- Two of these carry a work table above its carriage, one on each side of a fixed drip cover. 400 a year.
- Datum: carriage centre; x along the travel, y across, z from the carriage's top.
- Carriage: 100 long, 154 wide, with M4 threads at x ±33, y ±71, and 4 mm dowels at x 0, y ±71 that stand up 8.
- Table: 300 x 300, centred, underside at z 21; countersunk M4 screws at x -50, 0, 50, y ±65 reach 8 below it.
- Cover: between y -57 and 57, up to z 12. The riser runs past it and must not touch.
- The work weighs 80 N and may stand at the table's very edge.
- Exposed to glue drips.

A load at the table's edge tries to lift the far side. With 80 N standing 85 mm outside one row of table screws, the other row, 130 mm away, holds 80 x 85 / 130 = 52 N. That is little for three M4 threads in aluminium, so a plain bar does.

It is 18 wide, 21 high and 120 long, milled from 6061. Its inner face is at 59 mm, which leaves 2 mm to the cover; its outer face is flush with the carriage. It overhangs the carriage by 10 mm at each end, because the outer table screws sit at the carriage's very ends.

The carriage screws go down through it, their heads sunk 8 mm, out of the table's way. A reamed hole 9 deep takes the dowel, so the riser returns to its place along and across after service. One dowel doesn't set its angle: the screws have 0.25 mm of play at 33 mm from it, which lets each end of the bar swing by 0.45 mm. So a straightedge holds the outer face flush with the carriage's side while the screws are tightened. The bar is the same from end to end, so one part, turned half round, serves both sides.

CAD program (build123d, mm):

```python
"""Table riser, as it stands on the +y side. The origin lies at its dowel: x 0, y 71 from the carriage's centre, on the carriage's top."""

import math
from functools import cache
from build123d import *

CROSS_Z = 97
BED_LEG = -47
RAIL_15 = dict(w=15, h=10, waist=12.6, pitch=40, top=16, gap=4, block=(42.1, 32), steel=26.7, holes=(20, 25), deep=4)
CARRIAGE, CARRIAGE_Z = (100, 154, 8), RAIL_15["top"]
CARRIAGE_TOP = CARRIAGE_Z + CARRIAGE[2]
ARM_OFF = 71
RISER_SCREW = 33
DOWEL_D = 4
Y_SEAT_Z = CROSS_Z - BED_LEG
TABLE = (300, 300, 8)
TABLE_Z = 197
TABLE_SCREW_X, TABLE_SCREW_Y = 65, (-50, 0, 50)
RISER_L, RISER_IN = 120, 59
RISER_H = TABLE_Z - TABLE[2] - Y_SEAT_Z - CARRIAGE_TOP
PITCH = {3: 0.5, 4: 0.7, 5: 0.8, 6: 1, 8: 1.25, 10: 1.5}
CORE = {3: 2.5, 4: 3.3, 5: 4.2, 6: 5, 8: 6.8, 10: 8.5}
CLEAR = {3: 3.4, 4: 4.5, 5: 5.5, 6: 6.6, 8: 9, 10: 11}
HEAD_ROOM = {3: 6.5, 4: 8, 5: 9.5}
POINT = math.tan(math.radians(20))  # a 140 degree drill's point, per unit of radius
LEAD_IN = 0.5


def spots(side, level, points):
    """Places on the face that looks toward side; the points give the two other coordinates, in the order x, y, z."""
    axis = "XYZ".index(side[1])
    way = [int(side[0] + "1") * (k == axis) for k in range(3)]
    return [Plane((*p[:axis], level, *p[axis:]), (0, 1, 0) if axis == 0 else (1, 0, 0), way).location for p in points]


def pair(dx, x=0, y=0):
    return [(x - dx / 2, y), (x + dx / 2, y)]


def block(x0, x1, y0, y1, z0, z1, mode=Mode.ADD):
    with Locations(((x0 + x1) / 2, (y0 + y1) / 2, (z0 + z1) / 2)):
        Box(abs(x1 - x0), abs(y1 - y0), abs(z1 - z0), mode=mode)


@cache
def turned(*profile):
    """A solid of revolution about z, from (radius, z) corners."""
    with BuildPart() as part:
        with BuildSketch(Plane.XZ):
            Polygon(*profile, align=None)
        revolve(axis=Axis.Z)
    return part.part


def sink(places, *profile):
    cutter = turned((0, 0), *profile)
    with Locations(*places):
        add(cutter, mode=Mode.SUBTRACT)


def tap(places, size, depth):
    """A blind thread, drilled three pitches deeper."""
    r, floor = CORE[size] / 2, depth + 3 * PITCH[size]
    sink(places, (size / 2, 0), (size / 2, -depth), (r, -depth), (r, -floor), (0, -floor - r * POINT))


def counterbore(places, size, head, depth):
    r, room = CLEAR[size] / 2, HEAD_ROOM[size] / 2
    sink(places, (room, 0), (room, -head), (r, -head), (r, -depth), (0, -depth))


def seat(places, d, depth, beyond=0, led_in=True):
    """A reamed or bored hole with its lead-in; a blind one is drilled on beyond the reamer."""
    r = d / 2
    mouth = [(r + LEAD_IN, 0), (r, -LEAD_IN)] if led_in else [(r, 0)]
    end = [(r - 0.1, -depth), (r - 0.1, -depth - beyond), (0, -depth - beyond - (r - 0.1) * POINT)] if beyond else [(0, -depth)]
    sink(places, *mouth, (r, -depth), *end)


with BuildPart() as riser:
    block(-RISER_L / 2, RISER_L / 2, RISER_IN - ARM_OFF, CARRIAGE[1] / 2 - ARM_OFF, 0, RISER_H)
    counterbore(spots("+Z", RISER_H, pair(2 * RISER_SCREW)), 4, 8, RISER_H)
    tap(spots("+Z", RISER_H, [(y, TABLE_SCREW_X - ARM_OFF) for y in TABLE_SCREW_Y]), 4, 10)
    seat(spots("-Z", 0, [(0, 0)]), DOWEL_D, 9, beyond=1)

result = riser.part
```
